A two-pole circuit breaker shows its nose through the floor of a sheet-metal recess. This part holds the breaker against the back of that floor, which is the datum.

The breaker's body is 35.6 mm wide and 81 high. Its shoulders touch the datum face, and its foot clips on a standard rail, 35 x 7.5 mm and 34 long, whose front lies 44 mm behind the datum. Two M4 screws pass through the rail's slot from the front, 4.8 mm either side of centre. The recess has four clearance holes for M3 screws, 25 mm to each side of centre and 12.5 mm above and below it.

Cables enter the breaker at its top and bottom ends. The terminal screws, 7 mm across, lie 32 mm above and below centre; all must stay reachable until the recess is fitted.

Breaker and handle weigh 235 g, and a thumb pushes the handle. There is room 62 mm deep and 45 mm to either side. The air reaches 55 °C. Quantity: 2,000 a year.

The breaker needs support behind it and a fixing in front, with both ends open. A hat-shaped strap round its flanks does that in one folded strip.

Inside, the strap is 51.5 mm deep: 44 for the breaker and 7.5 for the rail. The shoulders then meet the recess just as the strap's flanges do, so a push on the handle goes through the rail into the strap. The inside width of 36.6 mm leaves 0.5 mm on each flank.

The strip is 38 mm wide. That backs the rail's full 35 mm and leaves 21.5 mm of the body free at the top and at the bottom, where terminals and cables are.

The flanges reach 13 mm outwards and carry four tapped M3 collars, so the screws can be driven from inside the recess. Two 5.4 mm holes in the base take clinched M4 nuts, so the rail is screwed on from the front without a loose nut.

Galvanised 1.2 mm sheet, punched and folded, needs no paint inside the case.

CAD program (CadQuery, mm):

```python
"""Breaker strap. z = 0 is the front of the rail, and the datum, the back of the recess's floor, is z = 44; y points up."""

import cadquery as cq

T, R = 1.2, 1.2  # sheet thickness and inside bend radius
COLLAR = 1.2  # height of tapped collars
CLINCH_HOLE = 5.4
STRAP_SCREWS = [(x, y) for x in (-25, 25) for y in (-12.5, 12.5)]
POLE = 17.8
SHOULDER = 44
RAIL_H = 7.5
RAIL_SCREWS = [(-4.8, 0), (4.8, 0)]
THREAD = 3

x, z = POLE + 0.5, SHOULDER
path = [(x + 13, z), (x, z), (x, -RAIL_H), (-x, -RAIL_H), (-x, z), (-x - 13, z)]
underside = [
    (-x - 13, z - T),
    (-x - T, z - T),
    (-x - T, -RAIL_H - T),
    (x + T, -RAIL_H - T),
    (x + T, z - T),
    (x + 13, z - T),
]
p = cq.Workplane("XZ").polyline(path + underside).close().extrude(19, both=True)

for side in (-1, 1):
    for bend_x, bend_z, radius in [
        (x, z, R + T),
        (x + T, z - T, R),
        (x, -RAIL_H, R),
        (x + T, -RAIL_H - T, R + T),
    ]:
        corner = cq.selectors.NearestToPointSelector((side * bend_x, 0, bend_z))
        p = p.edges(corner).fillet(radius)

# Extruded and tapped holes
shoulders = cq.Workplane("XY", origin=(0, 0, z))
collars = shoulders.pushPoints(STRAP_SCREWS).circle((THREAD + T) / 2).extrude(-(T + COLLAR))
threads = shoulders.pushPoints(STRAP_SCREWS).circle(THREAD / 2).extrude(-(T + COLLAR))
p = p.union(collars).cut(threads)

clinch_holes = (
    cq.Workplane("XY", origin=(0, 0, -RAIL_H))
    .pushPoints(RAIL_SCREWS)
    .circle(CLINCH_HOLE / 2)
    .extrude(-T)
)
result = p.cut(clinch_holes)
```
